- Cross member at one end of a machine frame; it carries two beams on which a carriage runs. Datum: the middle of its length, on its top face.
- It fits between two slotted long rails whose inner faces are 430 mm apart. Their slots take the head of an M8 button screw.
- The beams, 30 x 30 mm with an M8 thread in each end, butt against its inner face at ±85 mm, tops level. Their button screws take a 5 mm key and are tightened last, from outside.
- A belt bracket stands on top near the middle, held by two M5 screws on the centreline. Its place along the rail differs between the two ends of the machine.
- Loads: up to 240 N down from one beam, if the carriage's lift jams, and up to 100 N of belt pull, level and across the rail.
- Needed: 100 a year.

The bracket sits in a different place at each end of the machine, so a continuous slot on top lets one rail serve both. That points to 30 x 30 slotted profile in 6063-T6, sawn to 430 mm.

Strength is no concern. A beam loads the rail 130 mm from its end, with at most 240 x 130 x 300 / 430 = 22 N m. The belt adds at most 100 x 430 / 4 = 11 N m sideways. With a section modulus of about 1,600 mm³, both together give about 20 MPa.

The core is tapped M8, 24 mm deep, at both ends, so that one screw per end holds the rail in the long rail's slot. The heads of the beam screws lie in this rail's inner slot, out of reach from outside. A 6.5 mm hole right through the bar at each of ±85 mm lets the 5 mm key in.

The model, in CadQuery:

```python
"""Top side rail, drawn along Z with its origin at the centre of the bar. Its top faces -Y, so the brief's datum is at (0, -15, 0); the key holes run along X."""

import math
import cadquery as cq

SIDES = (-1, 1)
TAP_DRILL = {3: 2.5, 4: 3.3, 5: 4.2, 6: 5.0, 8: 6.8}
PROFILE, PROFILE_R = 30, 2
SLOT_W, SLOT_LIP, SLOT_INSIDE, SLOT_DEEP = 8.2, 1.6, 16.5, 9.5
WEB, CORNER_VOID, CORNER_WALL = 1.4, 4.2, 1.3
CORE_D, CORE_THREAD, KEY_HOLE = TAP_DRILL[8], 24, 6.5
FRAME_W = 490
HALF = PROFILE / 2
SIDE_L = FRAME_W - 2 * PROFILE
RAIL_Y = 85


def profile_bar(length):
    core, web = HALF - SLOT_DEEP, WEB / math.sqrt(2)
    half = [(SLOT_W / 2, HALF), (SLOT_W / 2, HALF - SLOT_LIP), (SLOT_INSIDE / 2, HALF - SLOT_LIP), (SLOT_INSIDE / 2, SLOT_INSIDE / 2 + web), (core - web, core)]
    slot = (
        cq.Workplane("XY", origin=(0, 0, -length / 2))
        .polyline(half[::-1] + [(-x, y) for x, y in half])
        .close()
        .extrude(length)
    )
    pitch = PROFILE - 2 * CORNER_WALL - CORNER_VOID
    voids = (
        cq.Workplane("XY")
        .rarray(pitch, pitch, 2, 2)
        .box(CORNER_VOID, CORNER_VOID, length)
        .edges("|Z")
        .fillet(0.8)
    )
    core_hole = cq.Workplane("XY", origin=(0, 0, -length / 2)).circle(CORE_D / 2).extrude(length)

    body = cq.Workplane("XY").box(PROFILE, PROFILE, length).edges("|Z").fillet(PROFILE_R)
    for angle in (0, 90, 180, 270):
        body = body.cut(slot.rotate((0, 0, 0), (0, 0, 1), angle))
    return body.cut(voids).cut(core_hole)


length = SIDE_L
key_holes = [s * RAIL_Y for s in SIDES]  # along the bar

bar = profile_bar(length)
for end in ("<Z", ">Z"):
    bar = bar.faces(end).workplane(origin=(0, 0, 0)).hole(8, CORE_THREAD)

keys = (
    cq.Workplane("YZ", origin=(-HALF, 0, 0))
    .pushPoints([(0, z) for z in key_holes])
    .circle(KEY_HOLE / 2)
    .extrude(PROFILE)
)

result = bar.cut(keys)
```
